This piece turns oil pressure into thrust in a portable bar bender. Datum: the cylinder floor on which it rests, x forward along the axis.

It runs in a 65 mm bore for 51 mm, until it meets the head's face 64 mm from the floor. Four 3 mm oil ports open in the floor at radius 24. A 55 x 65 x 6 mm U-cup seals it. Its rod passes a 30 mm guide ring, seal and wiper. Return springs round the rod, 36.5 mm inside and 52.5 mm outside, press on its front with up to 755 N.

The shoe's rear face is at x = 129.5, with a socket 22 mm across and 22 mm deep, its mouth chamfered 0.6 mm. An M6 screw enters the socket radially, 9.5 mm in.

It also houses the relief valve: a seat threaded M8 x 1 and 8 mm long, a 5 mm ball, and a spring 6.5 mm across and 17.3 mm long, spilling to the spring side. Relief is at 300 bar, or 99.5 kN. Scale and dust reach the rod.

Head and rod are one turning in 42CrMo4, so no joint between them has to carry the 99.5 kN. The head is 13 mm thick, the 64 mm to the stop less 51 mm of travel, and has room for the U-cup's groove.

A raised land, 40 mm across and 0.5 mm high, rests on the floor. The ports at radius 24 lie outside it, so oil reaches the piston at once.

The thrust goes into the shoe through a shoulder, not the spigot's end: the spigot is 21 mm long in a 22 mm socket. The ring of contact is about 215 mm², which gives 460 MPa. A 7 mm groove takes the screw's tip, which only has to pull the shoe back.

The relief valve sits in a 7 mm bore, 30 mm deep, and spills through a 3 mm cross hole just ahead of the head. The rod carries about 160 MPa there.

The rod is induction hardened, ground and hard chromed against scale.

The part in CadQuery (millimetres):

```python
"""Piston. The origin is on the cylinder floor, as in the brief, but x points rearward here: the rod runs toward -x."""

import cadquery as cq

GASKET = 0.5  # drawn at the sheet's thickness, before the screws squeeze it
PORT = 3
BORE = 65
ROD = 30
SHOE_X = -60
SOCKET_D = 22
SHOE_SCREW_X = -9.5
CYL_X = GASKET
BORE_L = 69
PISTON_T = 13
PISTON_X = CYL_X + BORE_L  # its rear face, at rest on the cylinder's floor
SHOULDER = SHOE_X - PISTON_X
SAFETY_D, SAFETY_DEEP, SAFETY_THREAD, SPILL_X = 7, 30, 11, -21  # safety valve in the rod
# (x, diameter) along the turned section, chamfers included
PISTON_SECTION = [
    (SHOULDER - 21, 0),
    (SHOULDER - 21, SOCKET_D - 0.05 - 2), (SHOULDER - 20, SOCKET_D - 0.05),
    (SHOULDER, SOCKET_D - 0.05), (SHOULDER, ROD - 1.5), (SHOULDER + 2, ROD - 0.06),
    (-PISTON_T, ROD - 0.06),
    (-PISTON_T, BORE - 0.1 - 1), (-PISTON_T + 0.5, BORE - 0.1),
    (-1.5, BORE - 0.1), (-0.5, BORE - 0.1 - 2),
    (-0.5, 41), (0, 40),
    (0, SAFETY_D), (-SAFETY_DEEP, SAFETY_D), (-SAFETY_DEEP, 0),
]
PISTON_GROOVE = (-10, -3.5, 55)  # U-cup 55 x 65 x 6
SHOE_GROOVE = (SHOULDER + SHOE_SCREW_X - 3.5, SHOULDER + SHOE_SCREW_X + 3.5, 19)


def groove(start, end, d, to):
    """The ring to cut for a groove around the X axis."""
    return cq.Workplane("YZ", origin=(start, 0, 0)).circle(to / 2).circle(d / 2).extrude(end - start)


piston = (
    cq.Workplane("XY")
    .polyline([(x, d / 2) for x, d in PISTON_SECTION])
    .close()
    .revolve(360, (0, 0, 0), (1, 0, 0))
    .cut(groove(*PISTON_GROOVE, BORE))
    .cut(groove(*SHOE_GROOVE, ROD))
)

safety_thread = cq.Workplane("YZ").circle(8 / 2).extrude(-SAFETY_THREAD)
spill_port = cq.Workplane("XY", origin=(SPILL_X, 0, 0)).circle(PORT / 2).extrude(ROD / 2)

result = piston.cut(safety_thread).cut(spill_port)
```
